A toothed belt drives a conveyor's first roller, on the outside of a steel mounting plate where people pass. It needs a guard.

Seen from outside, x to the right and z up from the motor shaft, depth from the plate's outer face:

- The plate reaches from x -91 to 79 and z -59 to 171 mm. Its corners are rounded to 5 mm.
- Pulleys, 43 mm across their flanges, sit at (0, 0) and (-58, 141). They and their shafts end 37 mm out. The motor can be moved 5 mm up or down to tension the belt.
- Two posts, 60 mm long with M4 threads in their ends, stand at (57, 84) and (-73, -41).
- The conveyor ends at x = -105.5, where another machine docks. A carton rail starts at x = 87.
- No gap may exceed 4 mm, so fingertips stay out.
- It comes off to tension the belt. 300 a year.

The plate closes the back, but for a 13 mm slot above the roller's bearing that still needs a cover. So the guard is a tray: one face and four sides. It is laser cut from 1.5 mm DC01 and folded up from a single cross-shaped blank.

At 176 x 236 mm it stands just outside the plate's edges, with a slot of 1.5 mm along each side. It can therefore be taken off without catching, and a fingertip can't enter there. The sides stop 3.5 mm short of each corner, which gives the bends room and leaves slits of 2.8 mm. So the corners need no welding.

Where slit and slot meet, at the plate's rounded corners, the opening is widest: 3.5 mm. This sets the tray's size. At 180 x 240 mm the slot would be 3.5 mm, which is narrow enough by itself, but a 6 mm rod would pass at the corners: 2 mm more than allowed.

The posts set the depth: 60 mm inside, 23 mm clear of the shafts. The nearest pulley flange keeps 10 mm from the top side and 13 mm from the left one. Two 4.5 mm holes, set diagonally over the posts, hold the tray against turning, and two screws release it. It is powder coated after folding.

The model, in CadQuery:

```python
"""Belt guard. A tray, open toward -z, about the middle of its outer face.

That middle lies at x -6, z 56 from the motor shaft, and 61.5 out from the plate. Here y is up and z points outward.
GUARD_X, GUARD_Z and GUARD_POSTS count from another zero, from which the motor shaft is at (-2292, 386).
"""

import cadquery as cq

SHEET = 1.5
GUARD_X, GUARD_Z, GUARD_DEPTH, GUARD_POSTS = (-2386, -2210), (324, 560), 60, [(-2235, 470), (-2365, 345)]  # 3 past the plate's edges all round
CLEAR = {3: 3.4, 4: 4.5, 5: 5.5, 6: 6.6, 8: 9, 10: 11, 12: 13.5}


def bent(plane, w, depth, t, r, length):
    """Bent sheet: a channel 2 * w wide over its outer faces, open toward -z, and r is the inside radius."""
    outside = r + t
    return (
        cq.Workplane(plane)
        .moveTo(w, -depth)
        .lineTo(w, -outside)
        .tangentArcPoint((-outside, outside))
        .lineTo(outside - w, 0)
        .tangentArcPoint((-outside, -outside))
        .lineTo(-w, -depth)
        .lineTo(t - w, -depth)
        .lineTo(t - w, -outside)
        .tangentArcPoint((r, r))
        .lineTo(w - outside, -t)
        .tangentArcPoint((r, -r))
        .lineTo(w - t, -depth)
        .close()
        .extrude(length / 2, both=True)
    )


w, h, depth, bend = (GUARD_X[1] - GUARD_X[0]) / 2, (GUARD_Z[1] - GUARD_Z[0]) / 2, GUARD_DEPTH + SHEET, 2 * SHEET + 0.5
posts = (
    cq.Workplane("XY")
    .pushPoints([(x - sum(GUARD_X) / 2, z - sum(GUARD_Z) / 2) for x, z in GUARD_POSTS])
    .circle(CLEAR[4] / 2)
    .extrude(-SHEET)
)
guard = (
    bent("XZ", w, depth, SHEET, SHEET, 2 * (h - bend))
    .union(bent("YZ", h, depth, SHEET, SHEET, 2 * (w - bend)))
    .cut(posts)
)

result = guard
```
